- Seals the cover of a submerged box that holds motors and a battery.
- Groove: 3.8 mm wide and 2.3 mm deep. Its centre line is a rectangle of 241.8 × 109.8 mm with 12.9 mm corner radii, measured about the box's centre.
- The flat cover closes hard on the groove's rim. Its screws stand at most 43 mm apart.
- Pressure: 25 kPa from outside at 2.5 m depth; up to 0.3 bar from inside before a valve opens.
- Chlorinated water outside, warm air inside.
- It must seal again after the box has been opened for repair.
- 20,000 a year.

Pressure is low, but the plastic cover can bow a little between its screws. The seal needs to be soft and squeezed well. I choose a round silicone cord of 3 mm. The closed groove presses it by 0.7 mm, or 23%.

The cord's section is 7.1 mm² in a groove of 8.7 mm². It fills 81%, so the rubber has room to spread and does not hold the cover off its rim.

It is pressed as one endless loop in the groove's own shape. A cut cord would need a glued joint, which is a likely leak. The moulded corners also lie in the groove without being stretched, which makes the gasket easy to lay. Silicone recovers well after long compression, as resealing requires.

The part in build123d (millimetres):

```python
"""Box gasket, drawn unpressed where it sits in the robot: the box's centre is at x = 0, y = -35, and the groove's floor at z = 137.7."""

import math
from build123d import *

BOX_Y = -35
BOX_IN = (234, 102)
BOX_R = 9
BOX_Z = (36, 140)
GASKET_D = 3
GROOVE = (2, 5.8)
GROOVE_DEPTH = 2.3
GROOVE_Z = BOX_Z[1] - GROOVE_DEPTH


def outline(points, z=0):
    """A closed wire through corners (x, y) or (x, y, radius)."""
    ends = []
    for before, p, after in zip(points[-1:] + points[:-1], points, points[1:] + points[:1]):
        at = Vector(p[0], p[1], z)
        if len(p) < 3:
            ends.append((at, None, at))
            continue
        u, v = ((Vector(q[0], q[1], z) - at).normalized() for q in (before, after))
        half = math.radians(u.get_angle(v)) / 2
        ends.append((at + u * (p[2] / math.tan(half)), at + (u + v).normalized() * (p[2] / math.sin(half) - p[2]), at + v * (p[2] / math.tan(half))))
    edges = []
    for (a, mid, b), following in zip(ends, ends[1:] + ends[:1]):
        edges += [Edge.make_three_point_arc(a, mid, b)] if mid is not None else []
        edges += [Edge.make_line(b, following[0])] if (following[0] - b).length > 1e-6 else []
    return Wire(edges)


def rect(w, h, r=0, at=(0, 0)):
    return [(at[0] + i * w / 2, at[1] + j * h / 2, *([r] if r else [])) for i, j in ((-1, -1), (1, -1), (1, 1), (-1, 1))]


def box_plan(out):
    """The outline that lies so far outside the mouth of the box."""
    return rect(BOX_IN[0] + 2 * out, BOX_IN[1] + 2 * out, BOX_R + out, (0, BOX_Y))


path = outline(box_plan(sum(GROOVE) / 2), GROOVE_Z + GASKET_D / 2)
with BuildPart() as part:
    sweep(Plane(path @ 0, z_dir=path % 0) * Face(Wire.make_circle(GASKET_D / 2)), path)

result = part.part
```
